Each rotor of our sprayer has two folding blades, held between a pair of these parts, one above the roots and one below. Take the motor shaft as the datum.

The motor has an 8 mm pilot and four M3 threads on an 18 mm circle, at 45 degrees to the line through the blade pivots. A 27 mm round spacer, 8 mm thick, separates the pair. The blades turn on 6 mm shoulder screws, 32 mm either side of the shaft, with 14 mm plastic washers against the roots.

At 5,800 rpm each blade pulls outward with about 1.65 kN and bends upward with about 11 N m; the pair shares both. The blades must swing freely to fold. Expect dust, chemicals and a load that varies every turn. At 1,600 a year, keep it simple.

This is a flat link, so it is laser-cut from 2.5 mm 7075-T6, tumbled and anodised.

Each plate takes half the pull, about 0.83 kN. The bending becomes a couple between the two plates, 10.5 mm apart at mid-thickness, and adds about 1.0 kN. The weakest section is beside the pivot hole: (17 - 6.1) x 2.5 = 27 mm², which sees some 68 MPa. That is the mean; at the edge of a hole loaded by a pin it is about three times as much, some 200 MPa. Only the bending varies every turn. Even if it came and went entirely, the edge would see ±55 MPa about a mean of 150. At that mean this alloy bears about 160 x (1 - 150/570) = ±118 MPa, or some ±80 if anodising takes a third, so the plate holds.

The arms are 17 mm wide with round ends, so they back the 14 mm washer, all but a sliver 0.5 mm deep where a slot's end reaches under it. The middle widens to 29 mm to cover the spacer and its four 3.4 mm holes. The centre hole is 8.2 mm, to drop over the pilot. Two 12 x 3.5 mm slots lie between the middle and the pivots.

The 6.1 mm pivot holes are drilled in a jig after cutting, so the screws bear on clean, round walls at equal distances from the shaft.

CAD program (build123d, mm):

```python
"""Hub plate."""

import math
from collections import namedtuple
from functools import cache
from build123d import *

PITCH = {3: 0.5, 4: 0.7, 5: 0.8, 6: 1.0, 8: 1.25}  # ISO coarse threads
CLEAR = {3: 3.4, 4: 4.5, 5: 5.5, 6: 6.6}
HUB_PCD, HUB_PILOT, HUB_D, HUB_T, HUB_END, PIVOT_Y = 18, 8, 27, 2.5, 17, 32
PIVOT_D = 6
CUT = Mode.SUBTRACT
Z = Vector(0, 0, 1)
Bore = namedtuple("Bore", "at along d depth kind pitch sink", defaults=("drill", None, 0))  # kind: drill, ream, tap (blind) or nut (tapped through)


def circle_of(d, count=4, start=45):
    return [(d / 2 * math.cos(a), d / 2 * math.sin(a)) for a in (math.radians(start + 360 * k / count) for k in range(count))]


def rod(d, at, along, length, mode=Mode.ADD):
    with Locations(Plane(at, z_dir=along)):
        Cylinder(d / 2, length, align=(Align.CENTER, Align.CENTER, Align.MIN), mode=mode)


def drilled(bores):
    """Threads are plain at their major diameter; under a blind one the tap drill runs on."""
    for b in bores:
        rod(b.d, b.at, b.along, b.depth, CUT)
        if b.sink:
            with Locations(Plane(b.at, z_dir=b.along)):
                Cone(b.sink / 2, 0, b.sink / 2, align=(Align.CENTER, Align.CENTER, Align.MIN), mode=CUT)
        if b.kind == "tap":
            pitch = b.pitch or PITCH[b.d]
            rod(b.d - pitch, b.at, b.along, b.depth + 3 * pitch, CUT)


HUB_PIVOTS = [Bore((0, s * PIVOT_Y, HUB_T), -Z, PIVOT_D + 0.1, HUB_T) for s in (-1, 1)]


@cache
def make_hub_plate():
    with BuildPart() as plate:
        with BuildSketch():
            Circle(HUB_D / 2 + 1)
            SlotCenterToCenter(2 * PIVOT_Y, HUB_END, rotation=90)
            Circle(HUB_PILOT / 2 + 0.1, mode=CUT)
            with Locations(*circle_of(HUB_PCD)):
                Circle(CLEAR[3] / 2, mode=CUT)
            with Locations((0, -19.5), (0, 19.5)):
                SlotOverall(12, 3.5, rotation=90, mode=CUT)
        extrude(amount=HUB_T)
        drilled(HUB_PIVOTS)
    return plate.part


result = make_hub_plate()
```
